Twelve power transistors on a motor controller board run hot at different moments. We want one piece on top of them that shares the heat and gives it to the airstream. 300 a year.

Datum: board centre, at the level of the transistors' tops. Each is 6 mm (x) by 5 mm (y). Centres: (±14.4, ±2.9), (±14.4, ±8.7), (±8.7, ±14.5). An insulating thermal layer 0.3 mm thick covers them from x ±7 outward.

Keep clear of:
- rubber grommets, 5.2 mm across, at (±15.25, ±15.25)
- motor wires beyond x ±18.5
- a socket hanging from the board above, 1.1 mm over the datum, x ±5, y 11.9 to 18.1 with its plug
- ceramic capacitors between the end transistors, front and rear
- the upper board itself, 4 mm up

The whole controller, with 24 transistors, loses about 9 W lasting and 23 W in bursts. Air reaches 45 °C.

The transistor tops are level, so a flat plate touches them all. I laser-cut it from 1 mm aluminium 5052-H32 and have it black anodised, which helps it to radiate. With the 0.3 mm layer it stands 1.3 mm high and leaves 2.7 mm for air under the upper board.

The outline follows the transistors. The main field is 35.4 x 23 mm and overhangs the outer eight by 0.3 mm. A second field, 24 x 34.4 mm, reaches the four at the ends and passes the grommets with 0.65 mm to spare.

The socket hangs lower than the plate's top, so the plate can't run under it. A notch 12 mm wide cuts in to 10.5 mm from the centre at the front, 1 mm clear of the socket on each side. The same notch at the rear clears the capacitors there. The notches leave 0.3 mm of each end transistor's inner edge uncovered, and the thermal layer begins 1 mm further out. Together that takes 7% off the contact with the twelve tops, which costs little. Corners have a 1 mm radius.

CAD program (FreeCAD, mm):

```python
"""Heat spreader. z = 0 is its underside, 0.3 mm above the brief's datum."""

import FreeCAD as App
import Part
from FreeCAD import Vector

SPREADER = (35.4, 23)
SPREADER_EARS = (24, 34.4)
SPREADER_WAIST = (12, 21)
SPREADER_T = 1


def spreader_outline():
    """Over all twelve transistors; the waist clears the ceramic capacitors and the upper board's socket."""
    quarter = [
        (SPREADER[0] / 2, SPREADER[1] / 2),
        (SPREADER_EARS[0] / 2, SPREADER[1] / 2),
        (SPREADER_EARS[0] / 2, SPREADER_EARS[1] / 2),
        (SPREADER_WAIST[0] / 2, SPREADER_EARS[1] / 2),
        (SPREADER_WAIST[0] / 2, SPREADER_WAIST[1] / 2),
    ]
    half = quarter + [(-x, y) for x, y in reversed(quarter)]
    points = [Vector(x, y, 0) for x, y in half + [(-x, -y) for x, y in half]]
    return Part.Face(Part.makePolygon(points + points[:1]))


plate = spreader_outline().extrude(Vector(0, 0, SPREADER_T))
corners = [e for e in plate.Edges if e.BoundBox.ZLength > SPREADER_T / 2]
plate = plate.makeFillet(1, corners)

result = plate
Part.show(result)
```
